In our 25 kVA dry-type transformer, each of the two coils has a load winding inside and a supply winding of up to 480 V outside. This part is the solid insulation between them.

Heights are from the coil's lower end. The finished load winding is a rounded rectangle of 130 x 188 mm with corner radius 24. Its conductors run from 12 to 222 mm, and collars of the same outline fill the ends to 0 and 234. The supply conductors cover the same heights.

Upright sticks stand against the outside of your part and hold a 10 mm air duct. Taut strip wound over them presses them inward. Blocks bear on the coil's ends at 0 and 234.

A 10 kV impulse must not pass from one winding to the other. Cooling is by outdoor air, and hot spots reach 220 °C. Two go into each transformer, so 4,000 a year.

The barrier has to stop 10 kV at up to 220 °C while sticks press on it. I use aramid paper of thermal class 220, wound straight onto the finished load winding and later varnished. It takes its shape from the winding, so it needs no former and leaves no air gap to fit.

The wall is 1 mm. If the air duct took no share of the impulse, the paper would see 10 kV/mm, which aramid paper withstands. A thicker wall would make the supply winding larger all round. The outside is 132 x 190 mm with corner radius 25.

The height is 234 mm, the full coil. That carries the barrier 12 mm past the conductors at each end, so no straight line joins the two windings without crossing it. It ends level with the collars and does not stand up under the end blocks.

CAD program (CadQuery, mm):

```python
"""Winding barrier."""

import cadquery as cq

LAYER_TURNS = 21
TURN_PITCH = 10
MARGIN = 12
WINDING_H = LAYER_TURNS * TURN_PITCH
COIL_H = WINDING_H + 2 * MARGIN
BORE = (43, 62, 2)  # half width, half depth and corner radius inside the coil's inner tube, on which the load winding is wound
TUBE_WALL, LAYERS, DUCT, BARRIER = 2, 10, 10, 1  # LAYERS: the build on either side of a winding's end duct


def grown(outline, build, end_duct=0):
    """A coil outline after a further build all round and a duct at front and back."""
    half_w, half_d, radius = outline
    return half_w + build, half_d + build + end_duct, radius + build


SECONDARY_IN = grown(BORE, TUBE_WALL)
OUTER_SECONDARY_IN = grown(SECONDARY_IN, LAYERS, DUCT)
SECONDARY_OUT = grown(OUTER_SECONDARY_IN, LAYERS)


def block(outline, height):
    """A coil outline filled solid to a height."""
    half_w, half_d, radius = outline
    return (
        cq.Workplane("XY")
        .rect(2 * half_w, 2 * half_d)
        .extrude(height)
        .edges("|Z")
        .fillet(radius)
    )


inner = SECONDARY_OUT
wall = BARRIER

tube = block(grown(inner, wall), COIL_H).cut(block(inner, COIL_H))

result = tube
```
